A sleeve, pushed by hand along a fixed spool, joins a suction pad's line to its vacuum reserve or vents it.

Heights are from the lower stop, with the sleeve down (grip).
- Spool: 19.92 mm. Pad port at 38, reserve port at 58, each in a 16 mm neck 6 mm wide; 20° rims regain full diameter 1.4 mm beyond.
- Upper stop at 112; stroke 12 mm up to release.
- The reserve must shut before the pads vent.
- O-rings 19.5 x 2, squeezed about a tenth; none may cross a hole.
- A twin runs 41.3 mm away. A 5 mm link at 12 joins both, on 30 mm diameter.
- A 5 mm catch pin at 88 reaches to 15.2 mm from the axis.
- A switch tip at 72 stands 18 mm from the axis; release must press it 1 mm.
- Outdoors, gloved hands; 400 a year.

Length follows from the stops: 112 less 12 mm of stroke is 100 mm. A diameter of 38 mm suits a glove and clears the twin by 3.3 mm.

Three rings do the switching, at 27.5, 36.5 and 67 mm, in grooves of 23.5 mm that squeeze them by a tenth. Down, the middle ring hangs loose in the pad port's neck, and a chamber from 39 to 64.5 mm joins the two ports. Going up, that ring seals again after 5.9 mm. The lowest one reaches the neck at 6.1 mm and lets air in through the wider skirt. The order is right, though only by a quarter of a millimetre.

Outside, grooves 30 mm across take link and catch. A waist of 36 mm leaves the switch free at grip, and its flank presses it near the end of the stroke.

Aluminium 6061-T6 is light and anodises against weather. Bore, chamber and seal grooves are turned in one chucking, so they share an axis.

The part in CadQuery (millimetres):

```python
"""Valve slide. Down, its middle ring lies in the outlet's neck and the chamber joins pads and reserve.

On the way up that ring shuts the reserve; then the lowest ring enters the neck, and the pads vent through the skirt."""

import math
import cadquery as cq

LEAD_IN = 0.5
SLIDE_D, SLIDE_L, SLIDE_BORE, SLIDE_CHAMFER = 38, 100, 20, 3
SLIDE_GROOVE_D, LINK_GROOVE, LINK_GROOVE_W, CATCH_GROOVE, CATCH_GROOVE_W = 30, 12, 5.5, 88, 7
SLIDE_RECESS_D, SLIDE_VENT, SLIDE_CHAMBER = 23, 25, (39, 64.5)
SEAL_GROOVE_D = 23.5
SEAL_GROOVE_W = 2.65
SEAL_PLACES = (27.5, 36.5, 67)
WAIST_D, WAIST, VALVE_SLOPE = 36, (65, 75), 20  # its flank presses the valve switch at the end of the release stroke
VALVE_SWITCH_TRAVEL = (SLIDE_D - WAIST_D) / 2


def dip(d, depth, start, end):
    """A shallow dip in a diameter, as (diameter, z): it is deepest from start to end, and slopes up on both sides."""
    run = depth / math.tan(math.radians(VALVE_SLOPE))
    return [(d, start - run), (d - 2 * depth, start), (d - 2 * depth, end), (d, end + run)]


SLIDE_DIP = dip(SLIDE_D, VALVE_SWITCH_TRAVEL, *WAIST)

slide = cq.Workplane("XY").circle(SLIDE_D / 2).extrude(SLIDE_L).faces("<Z or >Z").edges().chamfer(SLIDE_CHAMFER)
for z, width in ((LINK_GROOVE, LINK_GROOVE_W), (CATCH_GROOVE, CATCH_GROOVE_W)):
    groove = (
        cq.Workplane("XY", origin=(0, 0, z))
        .circle(SLIDE_D / 2)
        .circle(SLIDE_GROOVE_D / 2)
        .extrude(width / 2, both=True)
    )
    slide = slide.cut(groove)
waist = (
    cq.Workplane("XZ")
    .polyline([(d / 2, z) for d, z in SLIDE_DIP])
    .close()
    .revolve(360, (0, 0, 0), (0, 1, 0))
)
slide = slide.cut(waist)
slide = slide.faces(">Z").workplane(origin=(0, 0, SLIDE_L)).hole(SLIDE_BORE)
slide = slide.faces(">Z").edges(cq.selectors.RadiusNthSelector(0)).chamfer(LEAD_IN)
for start, end in ((0, SLIDE_VENT), SLIDE_CHAMBER):
    slide = slide.cut(cq.Workplane("XY", origin=(0, 0, start)).circle(SLIDE_RECESS_D / 2).extrude(end - start))
for z in SEAL_PLACES:
    slide = slide.cut(
        cq.Workplane("XY", origin=(0, 0, z - SEAL_GROOVE_W / 2)).circle(SEAL_GROOVE_D / 2).extrude(SEAL_GROOVE_W)
    )

result = slide
```
